The rear wheel of a field robot turns on its own bearings, which have a 17 mm bore and a hub 75 mm long, and needs a fixed axle through them. The fork's two end blocks have inner faces 153 mm apart and 9 mm holes for M8 screws from outside. Loose spacers of 39 mm fill the room on either side of the hub. A bump puts 1,400 N on the wheel. We build 50 of these a year, for wet soil, and the wheel must come off for a puncture.

The axle doesn't turn, so it needs strength, a close fit in the bearings and no rust that would seize them. Stainless 303 meets this and machines easily.

It is a plain bar, 153 long, that fits between the blocks, with an M8 thread 18 deep in each end. Two screws clamp it there, and the wheel drops out with its axle once they are undone. The diameter is turned to 16.96, so it slides into the 17 mm bearings by hand.

Half of the 1,400 N acts at each end of the hub, 39 mm from the block: 27 N m on 479 mm³ is 57 MPa. The tapped holes end well before that section.

One thread is cut first. A centre in its hole then supports the bar while the whole length is turned in one pass. The ends are chamfered 0.5 mm to enter the bearings.

The model, in CadQuery:

```python
"""Caster axle."""

import math
import cadquery as cq

BAR_THREAD_L = 18
PITCH = {3: 0.5, 4: 0.7, 5: 0.8, 6: 1, 8: 1.25, 10: 1.5}  # ISO coarse threads
CASTER_AXLE = 17
FORK_HALF = 89
FORK_END = 25


def tan(degrees):
    return math.tan(math.radians(degrees))


def tapped(d, depth):
    """A blind tapped hole down -z, drilled three pitches deeper."""
    drill = d - PITCH[d]
    drilled = depth + 3 * PITCH[d]
    return (
        cq.Workplane("XZ")
        .polyline([
            (0, 0),
            (d / 2, 0),
            (d / 2, -depth),
            (drill / 2, -depth),
            (drill / 2, -drilled),
            (0, -drilled - drill / 2 / tan(59)),
        ])
        .close()
        .revolve(360, (0, 0, 0), (0, 1, 0))
    )


AXLE_L = 2 * FORK_HALF - FORK_END
d = CASTER_AXLE - 0.04
length = AXLE_L
thread = 8
depth = BAR_THREAD_L
edge = 0.5

hole = tapped(thread, depth)

bar = (
    cq.Workplane("XY")
    .circle(d / 2)
    .extrude(length)
    .faces("<Z or >Z")
    .edges()
    .chamfer(edge)
    .cut(hole.mirror("XY"))
    .cut(hole.translate((0, 0, length)))
)

result = bar
```
